This piece forms the suction mouth under a robot vacuum cleaner and holds its rubber scraper; 3.2 litres of air a second should enter at over 6 m/s, and the mouth must ride over 8 mm door bars. Heights count from the floor, distances forward from the scraper's front face: the chassis's underside is at 15 mm, with an opening 62.4 wide from 0 to 9.2 in its 2.5 mm floor; the duct above is 60 wide, from 0 to 8; 2.9 mm tapping screws with 5.5 mm heads pass at 4, 54 to each side; and the battery's door begins at 24.5. The scraper's blade, 1.8 thick, hangs from a foot 6 deep and 1.5 thick against the chassis, straight for 65 mm, then swept forward at 45 degrees to a width of 96; 100,000 a year.

With the scraper as its rear wall, a mouth of 60 x 8 mm gives 0.0032 / 0.00048 = 6.7 m/s.

The base is an ABS plate, 3 mm thick and 35 x 117.5 mm, that stops 1.5 mm short of the battery's door. A recess 1.28 mm deep takes the scraper's foot. The foot is 1.5 thick, so it is squeezed by 15% next to the screws. These are 108 mm apart, and between them the plate bows by the 0.22 mm instead: that takes under 10 N, while squeezing the foot's straight part would take some 150 N. There the foot is trapped rather than gripped, on a ledge 4 mm deep behind the slot, and no glue is needed. The blade hangs through a slot that starts 2.2 mm wide. Round the front of the throat, a spigot 2.2 mm high locates the frame in the chassis's opening.

The front lip is 6 mm above the floor, close enough to keep the air fast. Its middle 30 mm are raised to 8, to let crumbs in. An 8 mm bar would catch on the lip, so four ribs, 2 mm thick, slope down to it at 25 degrees from the plate's front edge and lift the robot over the bar. The inner two, at the ends of the raised middle, would do for a bar that it meets squarely. But they reach only 16 mm to each side, and the lip 32: if the bar lay 14 degrees or more askew, the lip's corner would strike it 2 mm below its top before an inner rib touched it. The outer two are therefore centred 30.8 mm to each side, which brings them within 0.2 mm of the lip's ends, and they meet such a bar first. The screw heads sit in shallow recesses with 2 mm of plate left to hold them.

CAD program (FreeCAD, mm):

```python
"""Nozzle frame. The mouth under the chassis's floor. The scraper hangs through its plate, which holds the scraper's foot against the chassis.
Heights count from the ground. x counts backward from the robot's centre: the scraper's front face lies at x = -9, and forward is -x."""

import math
import FreeCAD as App
import Part
from FreeCAD import Vector

SIDES = (-1, 1)
FAR = 400  # beyond every piece
WALL, THIN, RIB = 2.5, 2, 1.5  # housings, inner pieces, ribs
DRAFT = 1
LEAST_DRAFT = 0.6
CLEAR = 3.2
POST_D = 6.4
EAR_D = 9.5
BELLY = 15
FLOOR = BELLY + WALL
NOZZLE_X, NOZZLE_W, NOZZLE_Z, NOZZLE_ARCH = (-17, -9), 60, 6, 8  # the fan's 3.2 l/s rise through it at 6.7 m/s
NOZZLE_SCREW, NOZZLE_PLATE, NOZZLE_RAMPS, RAMP_SLOPE = (-13, 54), 3, (-15, 15), 25
END_RAMPS = (-30.8, 30.8)  # just inside the lip's ends, for bars that lie askew
SCRAPER_L = 96
SCRAPER_BACK = 65
SCRAPER_FOOT = 6
SCRAPER_T = 1.5
SCRAPER_CLAMP = BELLY - 0.85 * SCRAPER_T
BATTERY_X = -62
BATTERY = (56, 70, 19)


def tan(degrees):
    return math.tan(math.radians(degrees))


def polygon(points):
    return Part.makePolygon(points + points[:1])


def rectangle(xs, ys, z, corner=0):
    """A level rectangle, with its corners rounded."""
    (x0, x1), (y0, y1) = xs, ys
    if not corner:
        return polygon([Vector(x0, y0, z), Vector(x1, y0, z), Vector(x1, y1, z), Vector(x0, y1, z)])
    centres = [(x1 - corner, y1 - corner), (x0 + corner, y1 - corner),
               (x0 + corner, y0 + corner), (x1 - corner, y0 + corner)]
    arcs = [Part.makeCircle(corner, Vector(x, y, z), Vector(0, 0, 1), 90 * i, 90 * (i + 1))
            for i, (x, y) in enumerate(centres)]
    edges = []
    for arc, following in zip(arcs, arcs[1:] + arcs[:1]):
        edges += [arc, Part.makeLine(arc.valueAt(arc.LastParameter), following.valueAt(following.FirstParameter))]
    return Part.Wire(edges)


def pad(xs, ys, z0, z1, corner=0, angle=DRAFT):
    """A rectangle at z0, drafted toward z1."""
    inset = abs(z1 - z0) * tan(angle)
    start = rectangle(xs, ys, z0, corner)
    end = rectangle((xs[0] + inset, xs[1] - inset), (ys[0] + inset, ys[1] - inset), z1, corner - inset if corner else 0)
    return Part.makeLoft([start, end], True, True)


def span(width, middle=0):
    return middle - width / 2, middle + width / 2


def across(points):
    """Extrudes (x, z) points along y."""
    section = Part.Face(polygon([Vector(x, -FAR, z) for x, z in points]))
    return section.extrude(Vector(0, 2 * FAR, 0))


def chevron(front, back, more, z0, z1, angle=0):
    """A band between two distances behind the scraper's face: straight behind the mouth, then swept forward at 45 degrees."""
    def edge(behind, more, z):
        x, y, slant = NOZZLE_X[1] + behind, SCRAPER_BACK / 2 + behind * tan(22.5), behind * tan(22.5)
        wing = (SCRAPER_L - SCRAPER_BACK) / 2 + (slant + more) / math.sqrt(2)
        return [Vector(x - wing, -y - wing, z), Vector(x, -y, z), Vector(x, y, z), Vector(x - wing, y + wing, z)]

    def band(inset, z):
        return polygon(edge(front + inset, more - inset, z) + edge(back - inset, more - inset, z)[::-1])
    return Part.makeLoft([band(0, z0), band(abs(z1 - z0) * tan(angle), z1)], True, True)


def scraper_seat():
    return chevron(-0.2, SCRAPER_FOOT + 0.4, 0.3, BELLY, SCRAPER_CLAMP)


plate, lip, toe = BELLY - NOZZLE_PLATE, NOZZLE_X[0] - RIB, BATTERY_X + BATTERY[0] / 2 + THIN
nozzle = pad((toe, NOZZLE_X[1] + 2 * SCRAPER_FOOT), span(2 * NOZZLE_SCREW[1] + EAR_D), BELLY, plate, 5)
nozzle = nozzle.fuse(pad((NOZZLE_X[0] - THIN, NOZZLE_X[1]), span(NOZZLE_W + 2 * THIN), plate, NOZZLE_Z, 0.5))
nozzle = nozzle.cut(pad((NOZZLE_X[0] - THIN, NOZZLE_X[0] + 1), NOZZLE_RAMPS, NOZZLE_Z, NOZZLE_ARCH, 0, 0))  # lets crumbs in
nozzle = nozzle.fuse(pad((NOZZLE_X[0] - 1, NOZZLE_X[1] - 2), span(NOZZLE_W + 2), BELLY, FLOOR - 0.3, 0.5, 0))  # spigot in the floor
throat = (NOZZLE_X[0], NOZZLE_X[1] + SCRAPER_T), span(NOZZLE_W)
nozzle = nozzle.cut(pad(*throat, BELLY, FLOOR, 1.5, 0))
nozzle = nozzle.cut(pad(*throat, BELLY, NOZZLE_Z, 1.5, -DRAFT))
nozzle = nozzle.cut(scraper_seat())
nozzle = nozzle.cut(chevron(-0.2, SCRAPER_T + 0.5, 0.3, SCRAPER_CLAMP, NOZZLE_Z, -LEAST_DRAFT))

profile = across([(toe, BELLY), (toe, NOZZLE_Z + (lip - toe) * tan(RAMP_SLOPE)), (lip, NOZZLE_Z), (NOZZLE_X[0], NOZZLE_Z), (NOZZLE_X[0], BELLY)])
for y in NOZZLE_RAMPS + END_RAMPS:
    ramp = pad((toe + 0.5, NOZZLE_X[0] - 1), span(THIN, y), plate, NOZZLE_Z)
    nozzle = nozzle.fuse(ramp.common(profile))

for side in SIDES:
    foot = Vector(NOZZLE_SCREW[0], side * NOZZLE_SCREW[1], plate)
    depth = BELLY - THIN - plate
    nozzle = nozzle.cut(Part.makeCone(POST_D / 2, POST_D / 2 - depth * tan(DRAFT), depth, foot))
    nozzle = nozzle.cut(Part.makeCylinder(CLEAR / 2, NOZZLE_PLATE, foot))

result = nozzle.removeSplitter()
Part.show(result)
```
